The tray under a robot's netbook comes off without tools. Two of these fix it, from below.
- Each passes a 4.5 mm hole in a 3 mm copper bar, then enters an M4 thread through the 5 mm tray.
- The two stand 12 mm apart, centre to centre.
- Nothing may stick out of the tray's top, where a soft pad lies.
- Someone leaning on the netbook can pull one with 120 N.
- Fingers must reach the grip under the bar.
- They're in view on a premium product and get handled often.
- 60 a year.

Sixty a year are easily turned from bar. Free-cutting brass turns cleanly and takes nickel plating, which suits a part that is seen and handled.

Bar plus tray is 8 mm, but a stud of that length ends flush under the pad only if both have their full thickness. With each 0.1 mm thin it stands 0.2 mm proud, so the stud is 7.5 mm long, which then still ends 0.3 mm below the tray's top. Its first 2 mm are relieved to 3 mm diameter, where the thread runs out inside the bar. Even there, 120 N gives only 17 MPa. The threaded part reaches 4.5 mm into the tray; less the 0.5 mm lead-in chamfer, that is 4 mm of full thread.

With the screws 12 mm apart, a 10 mm head leaves 2 mm between them. A 7 mm neck, 5 mm long, sets the grip below the bar, where fingertips can take it from two sides. The neck's end bears on the copper around the 4.5 mm hole.

The head's rim has a straight knurl of 0.8 mm pitch, because smooth plated brass slips in the fingers. On a smooth rim, a 30 N pinch at a friction of 0.3 gives 30 x 0.3 x 10 = 90 N mm, which clamps an M4 screw with only about 110 N, less than the 120 N pull. The knurl's crests press into the skin; taken as a friction of 0.5, the same pinch gives 30 x 0.5 x 10 = 150 N mm and about 190 N. The knurl stays within the 10 mm diameter: the rim is turned about 0.2 mm under size first, since rolling raises the crests.

The part in build123d (millimetres):

```python
"""Thumb screw, drawn head up; in use the head hangs down. z = 0 is the neck's end, which bears on the bar."""

from build123d import *

LOW = (Align.CENTER, Align.CENTER, Align.MIN)
HIGH = (Align.CENTER, Align.CENTER, Align.MAX)
THUMB_D = 10
THUMB_HEAD = 3
THUMB_NECK_D = 7
THUMB_NECK = 5
THUMB_STUD = 7.5  # 0.5 short of bar plus tray, so that it never reaches the pad
THUMB_EDGE, THUMB_RELIEF, THUMB_RELIEF_D = 0.4, 2, 3
THUMB_KNURLS, THUMB_KNURL_DEPTH = 39, 0.3  # 0.8 pitch round the rim

with BuildPart() as screw:
    with Locations((0, 0, THUMB_NECK)):
        Cylinder(THUMB_D / 2, THUMB_HEAD, align=LOW)
    chamfer(screw.edges().sort_by(Axis.Z)[-1], THUMB_EDGE)
    Cylinder(THUMB_NECK_D / 2, THUMB_NECK, align=LOW)
    Cylinder(THUMB_RELIEF_D / 2, THUMB_RELIEF, align=HIGH)
    with Locations((0, 0, -THUMB_RELIEF)):
        Cylinder(4 / 2, THUMB_STUD - THUMB_RELIEF, align=HIGH)
    chamfer(screw.edges().sort_by(Axis.Z)[0], 0.5)
    with BuildSketch():  # straight knurl: 90 degree grooves in the head's rim, clear of the neck
        with PolarLocations(THUMB_D / 2, THUMB_KNURLS):
            Polygon((-THUMB_KNURL_DEPTH, 0), (0, -THUMB_KNURL_DEPTH), (THUMB_KNURL_DEPTH, 0), (0, THUMB_KNURL_DEPTH), align=None)
    extrude(amount=THUMB_NECK + THUMB_HEAD, mode=Mode.SUBTRACT)

result = screw.part
```
